Two parallel rods, 14 mm thick and 104 mm apart, form one forearm of a delta robot. At mid-length a brace must keep them at that distance while the pair shears by up to 42° to either side, at every pick.

Each rod already has a collar, 20 mm across and 21 mm long, whose axis stands square to the plane of the rods. From both its ends a trunnion sticks out, 5.92 mm thick and 4 mm long, with a 0.5 mm chamfer at its end. The brace must hold the trunnions at both ends, and has to go on after the rods are in place. It takes 50 N, with which springs pull the rods together.

No grease is allowed, as open goods pass below. Please make the brace of two halves that are the same piece, so that we stock one. A robot has three braces: 600 halves a year.

Without grease, the brace itself should be the bearing. In acetal a 6 mm eye runs dry on the trunnion; play and chamfer leave 3.3 mm of its length to bear, and half of 50 N on 6 x 3.3 mm is only 1.3 MPa.

Each half is a strap 20 mm wide and 4.5 mm thick, with eyes 104 mm apart. A block in the middle sets it off by 10.7 mm, half a collar plus 0.2 mm of play. Two halves meet there, face to face, and catch the trunnions from both sides.

The block is 50 mm long. A rod sheared by 42° still passes its corner with 6 mm to spare.

To make the halves alike, each has a threaded M4 hole 14 mm to one side of the middle, and a clearance hole with a sunk head 14 mm to the other. Turned over, each thread meets the other's screw.

They are milled from bar: 600 a year of so plain a shape do not need a mould.

CAD program (CadQuery, mm):

```python
"""Brace half. Two alike meet on z = 0; each takes one screw's head and the other's thread."""

import cadquery as cq

PAIR = 104
CLEAR = {3: 3.4, 4: 4.5, 5: 5.5, 6: 6.6, 8: 9, 10: 11, 12: 13.5}
COLLAR_L = 21
TRUNNION_D = 6
BRACE_W, BRACE_T, BRACE_PAD, BRACE_SCREW, BRACE_HEAD = 20, 4.5, 50, 14, (8, 5)
BRACE_H = COLLAR_L / 2 + 0.2 + BRACE_T

BRACE_EYES = [(-PAIR / 2, 0), (PAIR / 2, 0)]

brace = (
    cq.Workplane("XY")
    .rect(BRACE_PAD, BRACE_W)
    .extrude(BRACE_H - BRACE_T)
    .faces(">Z")
    .workplane()
    .slot2D(PAIR + BRACE_W, BRACE_W)
    .extrude(BRACE_T)
    .faces(">Z")
    .workplane()
    .pushPoints(BRACE_EYES)
    .hole(TRUNNION_D)
    .pushPoints([(-BRACE_SCREW, 0)])
    .hole(4)
    .pushPoints([(BRACE_SCREW, 0)])
    .cboreHole(CLEAR[4], *BRACE_HEAD)
)

result = brace
```
